A spraying drone carries its electronics on a tray on top of its body. This part covers them against rain and spray. Datum: the body's centre, z = 0 on its flat rim, y forward.

- The rim's corners lie at (168, 36), (130, 75), (115, 127), (53, 163) and (42, 169), mirrored left to right and front to back. Stay about 0.6 mm inside them.
- A foam seal 3.2 mm wide and 1.6 mm thick lies along the rim and should be pressed to 1.1 mm, no further.
- Six M3 threaded inserts stand level with the rim on a 152 mm radius, every 60 degrees from +x. Their screws carry nylon sealing washers, 6 mm across and 0.5 mm thick.
- Clear a flight controller of 72 x 46 mm in the middle, 21.5 mm high, with room for leads above it.
- A satellite receiver, 48 mm across and 15.5 mm high, sits at y = 82 and must receive through the cover.
- It lives in sunlight. 3,000 a year.

The receiver rules out metal, and sunlight favours ASA, which is moulded in its final colour. The wall is 2 mm.

The form is three stepped tiers under shallow domes. The steps stiffen a wide, thin surface. The skirt leans in 14 degrees and the upper tiers 42 degrees, so the cover leaves a plain two-part mould. The crown stands 58 mm above the rim, which leaves 34 mm over the controller for plugs and leads.

At each insert a solid column ends in a 9.6 mm foot, 1.1 mm below the skirt's edge. The feet land on the inserts' seats and set the seal's thickness, however hard the screws are driven. The screw heads sit in wells, 7 mm above the rim, on the washers that keep rain out of the screw holes. Long inside corners are rounded to 1 mm.

The model, in CadQuery:

```python
"""Canopy. z = 0 lies 32 mm below the body's rim (BODY_TOP)."""

import math
import cadquery as cq

ARM_COUNT, ARM_STEP = 6, 60
DRAFT = 1
CLEAR = {3: 3.4, 4: 4.5}  # clearance holes by thread
CORNER_R = 1
FACE_R, FACE_W = 168, 72
NOTCH_R = 150
END_R, END_W = 169, 84
BODY_TOP = 32
CANOPY_SCREW_R = 152
CANOPY_WALL = 2
SEAL_H = 1.1
SKIRT_LEAN, TIER_LEAN = 14, 42
SKIRT_DOME = (69, 490)  # height of the crown, radius
TIERS = (
    (((58, -150), (80, -100), (98, -42), (120, -24), (122, 30), (96, 74), (60, 146)), (79, 365)),
    (((42, -160), (72, -60), (82, 20), (68, 90), (40, 160)), (90, 275)),
)
TIER_BASE = 40
CANOPY_SCREW_SEAT = 39
Z = cq.Vector(0, 0, 1)


def tan(angle):
    return math.tan(math.radians(angle))


def turned(point, angle):
    (x, y), a = point, math.radians(angle)
    return (x * math.cos(a) - y * math.sin(a), x * math.sin(a) + y * math.cos(a))


def circle_of(radius, count, start=0):
    return [turned((radius, 0), start + 360 * k / count) for k in range(count)]


def both_sides(half):
    return [*half, *((-x, y) for x, y in reversed(half))]


def inset(points, by):
    """An anticlockwise outline with each side moved inward."""
    corners, out = [cq.Vector(x, y, 0) for x, y in points], []
    for a, b, c in zip(corners[-1:] + corners, corners, corners[1:] + corners):
        n, m = Z.cross(b - a).normalized(), Z.cross(c - b).normalized()
        out.append((b + (n + m) * (by / (1 + n.dot(m)))).toTuple()[:2])
    return out


def at_level(points, z):
    return [cq.Vector(x, y, z) for x, y in points]


def drafted(points, z, height, slope):
    """The outline extruded up from z, with its sides leaning in by slope degrees."""
    base = at_level(points, z)
    top = at_level(inset(points, height * tan(slope)), z + height)
    sides = zip(base, base[1:] + base[:1], top[1:] + top[:1], top)
    faces = [
        cq.Face.makeFromWires(cq.Wire.makePolygon(list(corners), close=True))
        for corners in (base, top, *sides)
    ]
    return cq.Solid.makeSolid(cq.Shell.makeShell(faces))


def holes(points, z, d, depth):
    """Round cutters from z upward, widening by the draft."""
    cone = cq.Solid.makeCone(d / 2, d / 2 + depth * tan(DRAFT), depth)
    return cq.Workplane(origin=(0, 0, z)).pushPoints(points).eachpoint(lambda place: cone.moved(place))


def inside_corners(part, least):
    """The edges at which two faces turn toward each other by more than that many degrees."""
    shape, sides = part.val(), {}
    for face in shape.Faces():
        for edge in face.Edges():
            sides.setdefault(edge.hashCode(), (edge, []))[1].append(face)

    def hollow(edge, faces):
        middle = edge.positionAt(0.5)
        first, second = (face.normalAt(middle) for face in faces)
        if first.cross(second).Length <= math.sin(math.radians(least)):
            return False
        # beside a hollow edge, a step out of one face leads into the material behind the other
        return shape.isInside(middle + (first - second) * 0.01)

    return [edge for edge, faces in sides.values() if len(faces) == 2 and hollow(edge, faces)]


def body_plan():
    points = []
    for k in range(ARM_COUNT):
        between = [(END_R, -END_W / 2), (END_R, END_W / 2)] if k % 3 == 1 else [(NOTCH_R, 0)]
        points += [turned((FACE_R, y), k * ARM_STEP) for y in (-FACE_W / 2, FACE_W / 2)]
        points += [turned(p, (k + 0.5) * ARM_STEP) for p in between]
    return points


PLAN = body_plan()
RIM = inset(PLAN, BODY_TOP * tan(DRAFT))
CANOPY_SCREWS = circle_of(CANOPY_SCREW_R, ARM_COUNT)


def canopy_form(wall):
    """The canopy's outer shape, or the room inside a wall of that thickness."""
    base = BODY_TOP + SEAL_H - wall
    tiers = [(inset(RIM, -wall * tan(SKIRT_LEAN)), base, SKIRT_LEAN, SKIRT_DOME)]
    tiers += [(inset(both_sides(half), -4 * tan(TIER_LEAN)), TIER_BASE - 4, TIER_LEAN, dome) for half, dome in TIERS]
    form = None
    for points, z, lean, (crown, radius) in tiers:
        sides = inset(points, wall / math.cos(math.radians(lean)))
        tier = (
            cq.Workplane()
            .sphere(radius - wall)
            .rotate((0, 0, 0), (0, 1, 0), 90)
            .translate((0, 0, crown - radius))
            .intersect(drafted(sides, z, crown + 1 - z, lean))
        )
        form = form.union(tier) if form else tier
    return form


room = canopy_form(CANOPY_WALL).cut(holes(CANOPY_SCREWS, BODY_TOP, 9.6, 16))

# the feet; cutting out the room trims them to 9.6
feet = cq.Workplane(origin=(0, 0, BODY_TOP)).pushPoints(CANOPY_SCREWS).circle(11 / 2).extrude(SEAL_H)

piece = canopy_form(0).union(feet).cut(room)
corners = [edge for edge in inside_corners(piece, 30) if edge.Length() > 3 * CANOPY_WALL]
piece = piece.newObject(corners).fillet(CORNER_R)
piece = piece.cut(holes(CANOPY_SCREWS, CANOPY_SCREW_SEAT, 6.6, 12))
piece = piece.cut(holes(CANOPY_SCREWS, BODY_TOP, CLEAR[3], 12))

result = piece
```
